- Carries an encoder's code disc on the rear end of a motor shaft, up to 1,500 rpm.
- Datum: the shaft's shoulder, 12 mm across; positions run rearward from it.
- Shaft stub: 7.98 mm across, 11 mm long, with a flat 3.5 mm from the axis between 3 and 11 mm.
- Code disc: film, 36 mm outside, 12 mm bore, 0.2 mm thick. Its middle has to lie at 2.4 mm, centred in a fork that leaves 0.75 mm on each side.
- The fork's body begins 13 mm from the axis.
- A cover closes the space 13 mm behind the shoulder.
- The hub must come off for service. 10,000 a year.

What counts is that the disc runs true, both sideways and radially. I turn the hub from 6061-T6 bar and cut bore, pilot and disc face in one chucking.

The front face sits on the shaft's shoulder. An 11.96 mm pilot centres the disc within 0.02 mm. The pilot is 2.5 mm long, and the disc is glued against the step behind it. It then lies from 2.3 to 2.5 mm, in the middle of the fork.

An M3 set screw, 6.5 mm from the front, presses on the flat. There it is 3.5 mm from the flat's start, so it bears on it fully. Behind the pilot the hub is 18 mm across. A 5 mm screw on the flat ends 8.5 mm from the axis, just below the surface, and the fork still has 4 mm of clearance. The hub is 10 mm long and stays inside the cover.

The part in CadQuery (millimetres):

```python
"""Encoder hub."""

import cadquery as cq

LEAD_IN = 0.5
HUB_D, HUB_L, HUB_PILOT, HUB_PILOT_L, HUB_BORE = 18, 10, 12, 2.5, 8
HUB_SCREW_Z, HUB_EDGE, HUB_PILOT_PLAY = 6.5, 0.3, 0.04

bore, pilot, outside = HUB_BORE / 2, (HUB_PILOT - HUB_PILOT_PLAY) / 2, HUB_D / 2
hub = (
    cq.Workplane("XZ")
    .polyline([(bore + HUB_EDGE, 0), (pilot - HUB_EDGE, 0), (pilot, HUB_EDGE), (pilot, HUB_PILOT_L), (outside, HUB_PILOT_L),
               (outside, HUB_L - LEAD_IN), (outside - LEAD_IN, HUB_L), (bore, HUB_L), (bore, HUB_EDGE)])
    .close()
    .revolve(360, (0, 0, 0), (0, 1, 0))
)
screw = cq.Workplane("XZ", origin=(0, 0, HUB_SCREW_Z)).circle(1.5).extrude(-HUB_D)

result = hub.cut(screw)
```
